A wound mainspring pushes a ratchet wheel round with up to 360 N mm. Something must stop it, yet let the key turn the wheel the other way.

Seen from below, through the plate, take the wheel's centre as origin, with one steep tooth face on the +X axis, looking toward +Y:
- 16 teeth, root radius 3.5 mm, tip radius 4.0 mm, 1.2 mm thick.
- The wheel tries to turn anticlockwise.
- The plate beneath offers two M1.6 tapped holes, at (3.8, 11) and (0.4, 11).
- Above the plate there is 2.7 mm of free height, which must also take screw heads of 1.1 mm.

It must fall into each tooth by itself, in any position of the box, for decades. There is no room set aside for a separate spring.

Two go into each box, 24 a year.

With no room for a separate spring, the click has to be its own. I cut it in one piece from spring steel sheet: a foot on the two screws, and a straight tongue that ends in a nose on the tooth.

The tongue is 0.5 mm wide and about 8.7 mm long, up to the radii at the foot. A passing tooth lifts it 0.46 mm, which bends it to 3 x 205,000 x 0.5 x 0.46 / (2 x 8.7²) = 930 MPa. Hard spring steel takes that in a smooth strip, but two sharp corners at the foot would more than double it, and the tongue would in time crack there. So both corners have a radius of 0.5 mm, as large as the tongue is wide, which raises the stress only a little.

Holding, the tongue is a strut under 360 / 3.77 = 95 N. The nose meets the tooth 0.37 mm inside the tongue's middle, so the load bends it toward the wheel and keeps it engaged. The tooth's root then props the nose; a free end would buckle at π² x 205,000 x 0.0125 / (4 x 8.7²) = 84 N. The stress in the tongue is 95 / 0.6 + 95 x 0.37 / 0.05 = 860 MPa.

At 1.2 mm it is as thick as the wheel and leaves 0.4 mm above the screw heads.

CAD program (FreeCAD, mm):

```python
"""Click."""

import FreeCAD as App
import Part
from FreeCAD import Vector

CLEAR = 1.7

RATCHET = 4
RATCHET_DEPTH = 0.5
RATCHET_THICK = 1.2
CLICK_SCREWS = [(3.8, 11), (0.4, 11)]


def edge(points):
    """A line through two points, or an arc through three."""
    points = [Vector(x, y, 0) for x, y in points]
    curve = Part.LineSegment(*points) if len(points) == 2 else Part.Arc(*points)
    return curve.toShape()


def outline(runs):
    return Part.Face(Part.Wire([edge(run) for run in runs]))


def arm(width, right, left):
    """A strap with round ends through two points at the same height."""
    r = width / 2
    (x1, y), (x0, _) = right, left
    return outline([((x0, y - r), (x1, y - r)),
                    ((x1, y - r), (x1 + r, y), (x1, y + r)),
                    ((x1, y + r), (x0, y + r)),
                    ((x0, y + r), (x0 - r, y), (x0, y - r))])


screws = CLICK_SCREWS
thick = RATCHET_THICK

inner, foot = RATCHET - RATCHET_DEPTH + 0.04, screws[0][1] - 1.8
left, right = inner + 0.35, inner + 0.85
# Radii of 0.5 lead the tongue into the foot; their ends sink 0.01 into it.
left_radius = [(left - 0.5, foot + 0.01), (left - 0.146, foot - 0.136), (left, foot - 0.49)]
right_radius = [(right, foot - 0.21), (right + 0.07, foot + 0.046), (right + 0.262, foot + 0.23)]

tongue = outline([((inner, 0.02), (right, 0.02)), ((right, 0.02), right_radius[0]), right_radius, (right_radius[2], left_radius[0]),
                  left_radius, (left_radius[2], (left, 1.6)), ((left, 1.6), (inner, 0.02))])
up = Vector(0, 0, thick)
click = tongue.extrude(up).fuse(arm(3.6, *screws).extrude(up))
for x, y in screws:
    click = click.cut(Part.makeCylinder(CLEAR / 2, thick + 2, Vector(x, y, -1)))

result = click.removeSplitter()
Part.show(result)
```
